The user's fingers stay still on this grip while it travels round with a salad spinner's crank. Measured up from the crank's seat, it turns on a post that tapers from 9.7 to 9.4 mm across and ends at 14.5 mm. A 12 mm washer and a screw with an 8 mm head sit on the post and reach 19 mm; they have to be fitted from above. The seat is a flat ring between radii 11.0 and 12.3 mm, round an open, drained hollow. A separate domed cap of 24.6 mm radius closes the top. Its spigot is 41.7 mm across and 2.8 mm long, with a bead 42.7 mm across about 1.4 mm below the joint. The hand leans with up to 100 N, or pushes sideways with 50 N. Water gets in and must get out again. 200,000 a year.

The screw goes in from above, so the body is an open flare with a sleeve inside it. I mould it in polypropylene, which slides well on the post. The sleeve's 10 mm bore leaves 0.15 mm a side and ends at 14 mm, so the washer on the post holds the knob with 0.5 mm of end float.

A raised ring under the body carries the hand's weight on the seat. They overlap on 95 mm², so 100 N gives about 1 MPa. The ring lifts the rest of the floor 0.6 mm clear.

The outside widens from a neck of about 27 mm to a head of 49 mm, which fingers can hook under. The flare opens upward and so leaves the mould in a straight pull. Near the top, a groove 0.4 mm deep takes the cap's bead; it is shallow enough to strip off the core. Four slots in the floor drain the inside into the hollow below.

The model, in CadQuery:

```python
"""Knob."""

from math import radians, tan

import cadquery as cq

WALL = 2
DRAFT = 0.6
CORNER = 0.6  # radius in inside corners
POST_D = 10
KNOB_R = 24.6
SEAM_Z = 25
KNOB_GAP = 0.6
KNOB_OUTSIDE = [(12.4, KNOB_GAP), (13.2, 1.4), (13.8, 6.5, 15, 11.5), (17.9, 17.3, 22.8, 21.6), (24, 23.1, KNOB_R, SEAM_Z)]
KNOB_INSIDE = [(19.4, SEAM_Z - 3), (15.8, 17.8, 13.1, 12), (12, 7.3, 11.3, KNOB_GAP + WALL)]
THRUST_IN, THRUST_OUT = 10.8, 12.3  # ring that runs on the boss's rim
KNOB_DRAINS, KNOB_DRAIN_R, KNOB_DRAIN_W, KNOB_DRAIN_L = 4, 9.2, 2.4, 5  # into the boss, which drains in turn
SLEEVE_H = 14
MOUTH_R = 21
BEAD, BEAD_Z = 0.4, 0.9  # the cap's bead and its groove, below the seam


def lean(height, angle=DRAFT):
    return height * tan(radians(angle))


def side(sketch, step):
    """One line or arc of an outline."""
    return sketch.threePointArc(step[:2], step[2:]) if len(step) == 4 else sketch.lineTo(*step)


def outline(start, *steps, plane="XZ"):
    """A closed outline of lines and arcs."""
    sketch = cq.Workplane(plane).moveTo(*start)
    for step in steps:
        sketch = side(sketch, step)
    return sketch.close()


bore = POST_D / 2
mouth = [(MOUTH_R, SEAM_Z), (MOUTH_R, SEAM_Z - BEAD_Z), (MOUTH_R + BEAD, SEAM_Z - BEAD_Z - BEAD), (MOUTH_R + BEAD, SEAM_Z - 2.3), (MOUTH_R, SEAM_Z - 3)]
sleeve = [(bore + 2.1, KNOB_GAP + WALL), (bore + 1.8, SLEEVE_H), (bore - lean(SLEEVE_H), SLEEVE_H)]
knob = (
    outline((bore, KNOB_GAP), (THRUST_IN - 0.1, KNOB_GAP), (THRUST_IN, 0), (THRUST_OUT, 0), *KNOB_OUTSIDE, *mouth, *KNOB_INSIDE, *sleeve)
    .revolve(360, (0, 0, 0), (0, 1, 0))
    .edges(cq.selectors.BoxSelector((-1, -1, KNOB_GAP + WALL - 0.1), (1, 1, KNOB_GAP + WALL + 0.1)))
    .fillet(CORNER)
)
drains = (
    cq.Workplane("XY")
    .polarArray(KNOB_DRAIN_R, 0, 360, KNOB_DRAINS)
    .slot2D(KNOB_DRAIN_L, KNOB_DRAIN_W, 90)
    .extrude(KNOB_GAP + 2 * WALL)
)

result = knob.cut(drains)
```
